- Rear end plate of an air-driven table with two parallel pistons. Air that arrives on one side must reach the bore on the other side, without the two circuits meeting.
- Dimensions in mm from the bottom middle of the face on the body; x outward, z up.
- Body: 50×34 face; 16 bores at y ±12.5, z 15.5, with 16×1.5 O-rings in their mouths, in seats 18.3 wide and 1.9 deep.
- Pistons come as near as 3.55 to the face in service, less up to 0.23 as the pads of their stops give on impact. At assembly this part has to push one of them 3 into its bore.
- Air lines: 3 wide at y ±18.5, z 28, each sealed by a 4×1 O-ring.
- Screws: M4×12 at y ±8.25, z 30 and at y ±17, z 4.
- Round 4 mm switches slide in past both side edges, at z 8.8 and 21.8.
- Pressure 0.7 MPa, proof 1.2. Oil mist outside.
- Needed: 1,500 a year.

Straight drillings can do the whole crossover, so the part is milled from 6061 flat bar and needs no cored passages. On each side the air goes down a 2 mm drilling from the top, across through a 2.8 mm drilling from the side, and out through a 2 mm hole in the opposite pilot.

The two crossings overlap in the middle. One lies at x 5.5, z 17 and the other at x 3.5, z 14. Their centres are 3.6 mm apart, which leaves 0.8 mm of metal between the circuits. Four pressed 3 mm balls shut the outer ends.

The pilots are 15.9 mm across and 3 mm long: that pushes the piston home and stays 0.3 mm clear of it in service, even with the stops' pads pressed in. At proof pressure the four sealed areas, 263 mm² at each bore and 29 at each air line, push with 2 × (263 + 29) × 1.2 = 701 N, or 175 N a screw. The heads sit in notches 4.5 mm deep, on 5 mm of metal.

The model, in FreeCAD:

```python
"""Rear cover."""

from math import radians, tan

import FreeCAD as App
import Part
from FreeCAD import Vector

POINT = 140  # angle of the drills' points
LEAD = 0.3  # lead-in at bores, seats and pilots
WIDTH = 50
HEIGHT = 34
CORNER_R = 0.8
BORE_Y, BORE_Z = 12.5, 15.5
CHANNEL_Z = 15.3  # midway between the two switch slots in each side of the body
SWITCH_RISE = 6.5
AIR_Y = 18.5
AIR_Z = 28
COVER_T = 9.5
GROOVE_W, GROOVE_DEPTH, GROOVE_LIFT = 5, 4.1, 0.4  # a 4 mm switch slides through them into its slot
GROOVE_ZS = [CHANNEL_Z + way * SWITCH_RISE + GROOVE_LIFT for way in (-1, 1)]
PILOT_D, PILOT_L = 15.9, 3
COVER_HOLE_D = 4.5
COVER_SCREWS = [(side * y, z) for y, z in ((8.25, 30), (17, 4)) for side in (-1, 1)]
NOTCH_W, NOTCH_DEPTH = 8.5, 4.5
AIR_SEAT_D = 6.1
AIR_SEAT_DEPTH = 0.75
DRILLING_X, DRILLING_D = 4.5, 2  # upright air drillings
BALL_SEAT_D = 2.93
BALL_SEAT_DEPTH = 2.1
BALL_DRILL_D = 2.8
BALL_DRILL_DEPTH = 2.6
CROSSINGS = [(-1, 5.5, 17, 17.5), (1, 3.5, 14, 13.5)]  # side entered, x, z, z of the feed hole
FEED_Y = 7.5  # where a crossing meets the other bore
SIDES = (-1, 1)


def point_length(d, angle=POINT):
    return d / 2 / tan(radians(angle / 2))


def turned(outline):
    """A solid of revolution about Z; the outline is (radius, z)."""
    points = [Vector(r, 0, z) for r, z in outline]
    face = Part.Face(Part.makePolygon(points + points[:1]))
    return face.revolve(Vector(0, 0, 0), Vector(0, 0, 1), 360)


def stepped_hole(*steps, mouth=0.0):
    """What the tools take out of a hole that goes down from z = 0: steps of (diameter, depth), a chamfer, a drill's point."""
    outline, z = [(0, 0)], -mouth
    if mouth:
        outline.append((steps[0][0] / 2 + mouth, 0))
    for d, depth in steps:
        outline += [(d / 2, z), (d / 2, -depth)]
        z = -depth
    return turned(outline + [(0, z - point_length(steps[-1][0]))])


def slot(x, centre, end, width, length):
    """A round-ended bar along x; centre and end are (y, z), and one of its ends is rounded about end."""
    b = Vector(x, *end)
    a = Vector(x, *centre) * 2 - b
    along = (b - a).normalize() * (width / 2)
    across = Vector(1, 0, 0).cross(along)
    outline = [
        Part.Arc(a + across, a - along, a - across),
        Part.LineSegment(a - across, b - across),
        Part.Arc(b - across, b + along, b + across),
        Part.LineSegment(b + across, a + across),
    ]
    face = Part.Face(Part.Wire([curve.toShape() for curve in outline]))
    return face.extrude(Vector(length, 0, 0))


def facing(origin, outward, seam):
    """The place of a hole on a face, with z out of the metal and x, where the seam of a turned solid lies, towards seam."""
    z_dir, x_dir = Vector(*outward), Vector(*seam).normalize()
    return App.Placement(Vector(*origin), App.Rotation(x_dir, z_dir.cross(x_dir), z_dir, "ZXY"))


def cover_blank(air_d, air_depth):
    """The plate before its crossings are drilled: outline, pilots, screw notches, and the seats of the passage rings with an air hole in each."""
    air_hole = stepped_hole((AIR_SEAT_D, AIR_SEAT_DEPTH), (air_d, air_depth))
    cover = Part.makeBox(COVER_T, WIDTH, HEIGHT, Vector(0, -WIDTH / 2, 0))
    cover = cover.makeFillet(CORNER_R, [e for e in cover.Edges if e.BoundBox.XLength > COVER_T / 2])
    for side in SIDES:
        for z in GROOVE_ZS:
            end = (side * (WIDTH / 2 - GROOVE_DEPTH + GROOVE_W / 2), z)
            cover = cover.cut(slot(0, (side * WIDTH / 2, z), end, GROOVE_W, COVER_T))

    pilots = [
        Part.makeCylinder(PILOT_D / 2, PILOT_L, Vector(-PILOT_L, side * BORE_Y, BORE_Z), Vector(1, 0, 0))
        for side in SIDES
    ]
    cover = cover.multiFuse(pilots).removeSplitter()
    cover = cover.makeChamfer(LEAD, [e for e in cover.Edges if e.CenterOfMass.x < -PILOT_L + 0.01])

    for y, z in COVER_SCREWS:
        edge = (y, HEIGHT if z > HEIGHT / 2 else 0)
        cover = cover.cut(slot(COVER_T - NOTCH_DEPTH, edge, (y, z), NOTCH_W, NOTCH_DEPTH))
        cover = cover.cut(Part.makeCylinder(COVER_HOLE_D / 2, COVER_T, Vector(0, y, z), Vector(1, 0, 0)))
    for side in SIDES:
        place = facing((0, side * AIR_Y, AIR_Z), (-1, 0, 0), (0, 0, 1))
        cover = cover.cut(air_hole.transformed(place.toMatrix()))
    return cover


def upright_drilling(to_z):
    """An air drilling from the top, with a seat for the ball that shuts it."""
    return stepped_hole((BALL_SEAT_D, BALL_SEAT_DEPTH), (BALL_DRILL_D, BALL_DRILL_DEPTH), (DRILLING_D, HEIGHT - to_z), mouth=LEAD)


cover = cover_blank(DRILLING_D, DRILLING_X)
crossing = stepped_hole((BALL_SEAT_D, BALL_SEAT_DEPTH), (BALL_DRILL_D, WIDTH / 2 + FEED_Y), mouth=LEAD)
for side, x, z, feed_z in CROSSINGS:  # down, across and into the rear of the other bore
    drilling = upright_drilling(z)
    place = facing((DRILLING_X, side * AIR_Y, HEIGHT), (0, 0, 1), (-side, 1, 0))
    cover = cover.cut(drilling.transformed(place.toMatrix()))
    place = facing((x, side * WIDTH / 2, z), (0, side, 0), (-1, 0, -side))
    cover = cover.cut(crossing.transformed(place.toMatrix()))
    feed = stepped_hole((DRILLING_D, PILOT_L + x))
    place = facing((-PILOT_L, -side * FEED_Y, feed_z), (-1, 0, 0), (0, side, 0))
    cover = cover.cut(feed.transformed(place.toMatrix()))

result = cover
Part.show(result)
```
